Sheets like this carry the first and last rows of magnets on a servo motor's rotor.
- Shaft: seat 20.02 mm across, knurled, with a keyway 2.98 wide whose floor lies 8.8 from the axis
- Magnets: four to a row, 75° of arc each, inner radius 17.05, outer radius 20, glued on. The sheet must place them round the axis.
- Angle: in the first row the poles stand 5.625° to one side of the keyway, in the last row 5.625° to the other. One kind of sheet is to serve both rows.
- Each row is 20 mm long.
- Flux: half of each pole's flux crosses the ring, about 10.6 mWb per metre of length.
- Torque: 9.2 Nm peak over 160 sheets; speed 6000 rpm
- Need: 120,000 a year

One sheet can serve both rows if its poles are offset from its keyway tab, because turning it over reverses the offset. So the four ribs between the poles are set 5.625° off the symmetrical place.

The sheet is 0.5 mm M400-50A, stamped whole in a compound die, which keeps the ribs true to the tab. The ring runs from 20 to 34 mm across. Its 7 mm of width carries 10.6 / 7 = 1.5 T.

The magnets leave gaps of 4.45 mm at their inner edge. The ribs are 4.3 mm wide and 0.6 high, which places the magnets while the glue sets.

The tab is 2.94 mm wide and 1 high, so it enters the keyway with 0.04 mm of play and clears the floor by 0.2. The knurl should carry the torque. If it slipped, each tab would see only 0.0575 / 0.0095 = 6 N.

The part in FreeCAD (millimetres):

```python
"""Rotor lamination. For the first row, and turned over for the last."""

import math

import FreeCAD as App
import Part
from FreeCAD import Vector

SHEET_T = 0.5
SLOTS = 24
SLOT_ANGLE = 360 / SLOTS
POLES = 4
CORE_D = 34
CORE_SEAT_D = 20
MAGNET_ROWS = 4
SKEWS = [(row - (MAGNET_ROWS - 1) / 2) * SLOT_ANGLE / MAGNET_ROWS for row in range(MAGNET_ROWS)]  # from the keyway to each row's north pole
POLE_RIB_W, POLE_RIB_H, PUNCH_R = 4.3, 0.6, 0.25  # ribs between the poles place the magnets
CLOCK_W = 3
TAB_H = 1
TAB_PLAY = 0.04
CLOCK_KEYWAY_W = CLOCK_W - 0.02


def ribbed_circle(radius, rib_w, rib_h, count, start_angle):
    """A disc's face with evenly spaced, round-cornered ribs on its edge. A negative rib_h makes notches."""
    half = rib_w / 2
    foot = math.sqrt(radius**2 - half**2)
    top = radius + rib_h
    r = math.copysign(PUNCH_R, rib_h)
    k = 1 - math.sqrt(0.5)
    profile = [
        Vector(foot, -half, 0),
        Vector(top - r, -half, 0),
        Vector(top - k * r, -half + k * PUNCH_R, 0),
        Vector(top, -half + PUNCH_R, 0),
        Vector(top, half - PUNCH_R, 0),
        Vector(top - k * r, half - k * PUNCH_R, 0),
        Vector(top - r, half, 0),
        Vector(foot, half, 0),
    ]
    step = 360 / count
    ribs = []
    for i in range(count):
        turn = App.Rotation(Vector(0, 0, 1), start_angle + i * step)
        ribs.append([turn.multVec(p) for p in profile])

    edges = []
    for i, p in enumerate(ribs):
        middle = math.radians(start_angle + (i + 0.5) * step)
        edges += [
            Part.LineSegment(p[0], p[1]).toShape(),
            Part.Arc(p[1], p[2], p[3]).toShape(),
            Part.LineSegment(p[3], p[4]).toShape(),
            Part.Arc(p[4], p[5], p[6]).toShape(),
            Part.LineSegment(p[6], p[7]).toShape(),
            Part.Arc(
                p[7],
                Vector(radius * math.cos(middle), radius * math.sin(middle), 0),
                ribs[(i + 1) % count][0],
            ).toShape(),
        ]
    return Part.Face(Part.Wire(edges))


def rotor_sheet_outline(skew):
    """A ring with a tab for the shaft's keyway on +y, and ribs between its poles, which stand skew degrees past the tab."""
    sheet = ribbed_circle(CORE_D / 2, POLE_RIB_W, POLE_RIB_H, POLES, 90 + skew + 180 / POLES)
    bore = ribbed_circle(CORE_SEAT_D / 2, CLOCK_KEYWAY_W - TAB_PLAY, -TAB_H, 1, 90)
    return sheet.cut(bore)


skew = SKEWS[0]

lamination = rotor_sheet_outline(skew).extrude(Vector(0, 0, SHEET_T))

result = lamination
Part.show(result)
```
